Design the rail that borders the floor of one half of a car's cargo basket on three sides. Both its ends are welded to the face of an upright flat bar, 492 mm long and 25.4 mm high; measured from the middle of that face, three 19.05 mm square floor bars at 0 and ±120 mm across meet the rail's outer run 622 mm out, and on top of the rail stand two hollow feet (14.5 mm out, ±236.5 mm across), two 50 mm wide plates (485 mm out, flush with the rail's outer sides, their 10 mm lips on the outer half of its top) and a hollow post (631 mm out, in the middle); the feet and the post are open below. The floor bars bring up to 560 N down on the outer run, tripled on bad roads; 40,000 rails a year must survive rain and salt without holding water.

The feet, plates and post all need a flat seat at one level, and the floor bars a flat face to butt against. A single square tube bent to a flat U gives both. I take 19.05 mm tube with a 1.4 mm wall, the floor bars' own size, so their tops lie level. It is S355, because I estimate about 200 MPa in the frame under the tripled load, too near mild steel's 235 MPa; this is still to be tested.

Two rotary-draw bends over a mandrel have a centre-line radius of 80 mm, a little over four tube depths. The side legs stay straight for 551 mm, so the plates stand clear of the bends.

Welding closes both ends, so the tube needs its own drains. Three 4 mm holes in the underside do this: one in each leg, 250 mm from the bar, where it hardly bends, and one in the middle of the outer run. Three more in the top, under the feet and the post, let those drain into the rail.

CAD program (CadQuery, mm):

```python
"""Lower rail."""

import cadquery as cq

BASKET_L = 1345
BASKET_W = 492
BEAM = 50.8
TUBE = 19.05
TUBE_WALL = 1.4
TUBE_R = 1.5  # stock tube has round corners
LOWER_BEND_R = 80
FOOT_X = 14.5  # from the mounting bar to the middle of the upper rail's foot
BAR_T = 6.35
DRAIN_D = 4  # holes in the undersides vent and drain the tubes
RAIL_DRAIN_X = 250
ROOT_X = BEAM / 2 + BAR_T  # the mounting bar's outer face
REACH = BASKET_L / 2 - ROOT_X - TUBE / 2  # from there to the middle of the outer end
RAIL_Y = (BASKET_W - TUBE) / 2
RAIL_DRAINS = [(RAIL_DRAIN_X, -RAIL_Y), (REACH, 0), (RAIL_DRAIN_X, RAIL_Y)]
RAIL_VENTS = [(FOOT_X, -RAIL_Y), (REACH, 0), (FOOT_X, RAIL_Y)]  # the upper rail and the post drain into the lower rail


def swept_square(size, r, path):
    section = cq.Sketch().rect(size, size).vertices().fillet(r)
    return cq.Workplane("YZ", origin=(0, -RAIL_Y, 0)).placeSketch(section).sweep(path)


path = (
    cq.Workplane("XY")
    .moveTo(0, -RAIL_Y)
    .lineTo(REACH - LOWER_BEND_R, -RAIL_Y)
    .tangentArcPoint((REACH, -RAIL_Y + LOWER_BEND_R), relative=False)
    .lineTo(REACH, RAIL_Y - LOWER_BEND_R)
    .tangentArcPoint((REACH - LOWER_BEND_R, RAIL_Y), relative=False)
    .lineTo(0, RAIL_Y)
    .wire()
)

rail = swept_square(TUBE, TUBE_R, path).cut(
    swept_square(TUBE - 2 * TUBE_WALL, TUBE_R - TUBE_WALL, path)
)
for holes, way in ((RAIL_DRAINS, -1), (RAIL_VENTS, 1)):
    rail = rail.cut(
        cq.Workplane("XY").pushPoints(holes).circle(DRAIN_D / 2).extrude(way * TUBE)
    )

result = rail
```
